A cup stands on this piece while it is filled with dyed water; whatever misses the cup must drain through.

It lies loose in the top of a drip tray:
- The seat is 119 x 74 mm and 3 mm deep, with 3.5 mm corner radii. The top should come flush.
- Inside the seat's ledge the tray is open over 114 x 69 mm, measured about the same centre.
- Cups are up to 60 mm across and weigh about 3 N full. Children put them down hard.
- Drops can land anywhere and should not have far to run.
- It is lifted out and washed.

Yearly need: 100.

It is a flat plate with slots, so it is laser cut from 3 mm black acetal. Acetal gives a little under a hard knock where acrylic might crack.

The outline is 118.4 x 73.4 mm, 0.3 mm clear of the seat all round.

Three zigzag slots, 2 mm wide, run side to side with legs at 45 degrees. The web between neighbouring slots is 11.8 mm, so a drop between them is never more than about 7 mm from a slot. Outside the outer slots it has farther to run: up to 16 mm at the long edges and about 11 mm in the corners. The slots stop more than 8 mm short of the plate's edges. All of them open over the tray and none over its ledge.

The slots leave strips that span about 114 mm. If one strip carried the whole cup, the stress would be 3 x 114 / 4 / 17.7 = 5 MPa. Beside a finger hole a strip narrows to 5.5 mm, about 21 mm from its end; with the cup there it would be 3 x 21 x 93 / 114 / 8.2 = 6 MPa. Both are low for acetal.

The plate lies flush, the gap round it is 0.3 mm and no finger enters a 2 mm slot, so it is lifted out by two 20 mm finger holes, centred at x = -46.5, y = 20 and x = 46.5, y = -20 from the plate's middle. They open over the tray, take in the ends of the outer slots and shorten the run in those two corners from 21 mm to about 10 mm. The 2.7 mm that they leave at the short edges lies mostly on the tray's ledge.

The part in CadQuery (millimetres):

```python
"""Grate."""

import math
import cadquery as cq

SHEET = 3  # thickness of the plate, and depth of its seat
BASE_Y = 78
TRAY_W = 123
TRAY_D = BASE_Y
TRAY_RIM = 2
TRAY_REBATE_R = 3.5
GRATE_PLAY, SLOT_W, SLOT_LEG, SLOT_LEGS, SLOT_ROWS, SLOT_PITCH = 0.3, 2, 14.4, 7, 3, 19.5
FINGER_D, FINGER_HOLES = 20, [(-46.5, 20), (46.5, -20)]  # to lift the plate out by; each takes in the end of an outer slot


def zigzag(row):
    """The centre line of one slot in the grate."""
    y = (row - (SLOT_ROWS - 1) / 2) * SLOT_PITCH
    return [((k - SLOT_LEGS / 2) * SLOT_LEG, y + (k % 2 - 0.5) * SLOT_LEG) for k in range(SLOT_LEGS + 1)]


inset = 2 * (TRAY_RIM + GRATE_PLAY)
grate = (
    cq.Workplane("XY")
    .box(TRAY_W - inset, TRAY_D - inset, SHEET, centered=(True, True, False))
    .edges("|Z")
    .fillet(TRAY_REBATE_R)
)
half = SLOT_W / math.sqrt(2)
for row in range(SLOT_ROWS):
    outline = [(x, y - half) for x, y in zigzag(row)] + [(x, y + half) for x, y in zigzag(row)[::-1]]
    grate = grate.cut(cq.Workplane("XY").polyline(outline).close().extrude(SHEET))
grate = grate.cut(cq.Workplane("XY").pushPoints(FINGER_HOLES).circle(FINGER_D / 2).extrude(SHEET))

result = grate
```
